- Core of a scooter's driven pulley. It turns on the gearbox shaft, carries one sheave, guides a sliding one and drives a clutch plate.
- Heights count from the gearbox end.
- Bearings inside: needle 17 × 25 × 18 mm at 1 to 19 mm; ball 12 × 24 × 6 mm at 48 to 54 mm, held both ways.
- Fixed sheave: 2 mm steel sheet, 54 mm centre hole, belt face at 11.8 mm.
- Sliding sleeve: 34.00 mm bore, moving between 12.6 and 57.8 mm, with grease seals that run on the hub.
- Three radial guide pins, 4.96 mm, 120 degrees apart at 37 mm.
- Clutch plate: 2.5 mm thick, underside at 60.8 mm, 28.2 mm hole with flats 25.7 mm apart. Its M28 × 1 nut is 4 mm thick, tightened to 55 N·m.
- Loads: 9 N·m; the belt pushes the fixed sheave towards the gearbox end with 600 N, centred 50 mm off the axis.
- 100,000 a year.

The hub needs a hard running surface and a weldable flange. 16MnCr5 gives both: cold-forged, turned, welded to its sheave, nitrocarburised without a quench, then ground.

The flange is 5 mm thick at its root and tapers to 2 mm, so the seam joins equal thicknesses. The journal is 33.97 mm, 0.03 mm under the sleeve. A 33.4 mm relief beside the flange lets the grinding wheel run out.

Both bearings go in from the gearbox end. The ball bearing passes the 24.98 mm needle seat and a 24.4 mm grease room, and stops where the bore narrows to 21 mm. A groove behind it takes a snap ring.

Three reamed 5 mm holes take the guide pins. At the top, the 33.97 mm journal ends in a shoulder for the plate. Two flats 25.5 mm apart key it and leave 2.25 mm of wall over the bore. The end stands 1.4 mm above the nut.

The model, in FreeCAD:

```python
"""Hub."""

import FreeCAD as App
import Part
from FreeCAD import Vector

SHEAVE_H = 11.8
SHEAVE_T = 2
SEAM_D, SEAM_LAND = 54, 1.5  # the sheave is butt-welded to a flange that tapers to the sheet's thickness
HUB_L, HUB_BORE, HUB_CHAMFER = 68.7, 21, 0.7
THREAD_D, FLATS = 28, 25.5
SLIDE_D, SLIDE_PLAY = 34, 0.03
TAIL_D, HUB_FLANGE_T, FLANGE_ROOT = 32, 5, 1
RELIEF_D, RELIEF_W = 33.4, 1.5
EDGE, LEAD_IN = 0.5, 1.2  # broken edges, and the length of the cones that seals pass
SLIP = 0.1
BALL_D = 24
BALL_W = 6
NEEDLE_D = 25
NEEDLE_W = 18
BALL_Z, NEEDLE_Z, BALL_GRIP, NEEDLE_GRIP = 48, 1, 0.01, 0.02  # seats M7 and N6
RING_D = 25.2
RING_GROOVE_W = 1.3
CHAMBER_D, CHAMBER_TOP = 24.4, 44  # grease room between the bearings
GUIDES = 3
GUIDE_Z = 37
GUIDE_D = 5
PLATE_Z = 57
DOME_H = 3.8
JOURNAL_D = SLIDE_D - SLIDE_PLAY
HUB_SHOULDER = PLATE_Z + DOME_H
FLANGE_D, LAND_D = SEAM_D - SLIP, SEAM_D - 2 * SEAM_LAND
TAIL_L = SHEAVE_H - HUB_FLANGE_T
BALL_SEAT, BALL_TOP = BALL_D - BALL_GRIP, BALL_Z + BALL_W
NEEDLE_SEAT, NEEDLE_TOP = NEEDLE_D - NEEDLE_GRIP, NEEDLE_Z + NEEDLE_W


def steps(*rows, bottom=0):
    """The outline of a turned face from the bottom up, through rows of (diameter, top)."""
    lows = [bottom, *[top for _, top in rows]]
    return [(d / 2, z) for (d, top), low in zip(rows, lows) for z in (low, top)]


def flange(root_d, root_t, top):
    """The outline of a flange for a sheave, from its thick root out to the seam."""
    return [(root_d / 2, top - root_t), (LAND_D / 2, top - SHEAVE_T), (FLANGE_D / 2, top - SHEAVE_T), (FLANGE_D / 2, top)]


def rims(shape, z):
    """The round edges about the axis at height z."""
    return [e for e in shape.Edges if e.CenterOfMass.distanceToPoint(Vector(0, 0, z)) < 1e-3]


outside = [
    (TAIL_D / 2, 0),
    *flange(TAIL_D, HUB_FLANGE_T, SHEAVE_H),
    *steps((RELIEF_D, SHEAVE_H + RELIEF_W), (JOURNAL_D, HUB_SHOULDER - LEAD_IN), bottom=SHEAVE_H),
    (JOURNAL_D / 2 - EDGE, HUB_SHOULDER),  # the corner is turned off where a seal slides on
    *steps((THREAD_D, HUB_L), bottom=HUB_SHOULDER),
]
inside = [
    *steps((NEEDLE_SEAT, NEEDLE_TOP), (CHAMBER_D, CHAMBER_TOP - LEAD_IN)),
    # a cone leads the ball bearing into its seat
    *steps((BALL_SEAT, BALL_Z - RING_GROOVE_W), (RING_D, BALL_Z), (BALL_SEAT, BALL_TOP - RING_GROOVE_W),
           (CHAMBER_D, BALL_TOP), (HUB_BORE, HUB_L), bottom=CHAMBER_TOP),
]

points = [Vector(0, r, z) for r, z in outside + inside[::-1]]
profile = Part.Face(Part.makePolygon(points + points[:1]))
hub = profile.revolve(Vector(0, 0, 0), Vector(0, 0, 1), 360)
hub = hub.makeFillet(FLANGE_ROOT, rims(hub, TAIL_L))
hub = hub.makeChamfer(EDGE, rims(hub, 0))
hub = hub.makeChamfer(HUB_CHAMFER, rims(hub, HUB_L))

# two flats key the drive plate
for y in (FLATS / 2, -FLATS / 2 - SLIDE_D):
    hub = hub.cut(Part.makeBox(2 * SLIDE_D, SLIDE_D, HUB_L - HUB_SHOULDER, Vector(-SLIDE_D, y, HUB_SHOULDER)))

guide = Part.makeCylinder(GUIDE_D / 2, SLIDE_D, Vector(0, 0, GUIDE_Z), Vector(1, 0, 0))
for i in range(GUIDES):
    hub = hub.cut(guide.rotated(Vector(0, 0, 0), Vector(0, 0, 1), i * 360 / GUIDES))

result = hub.removeSplitter()
Part.show(result)
```
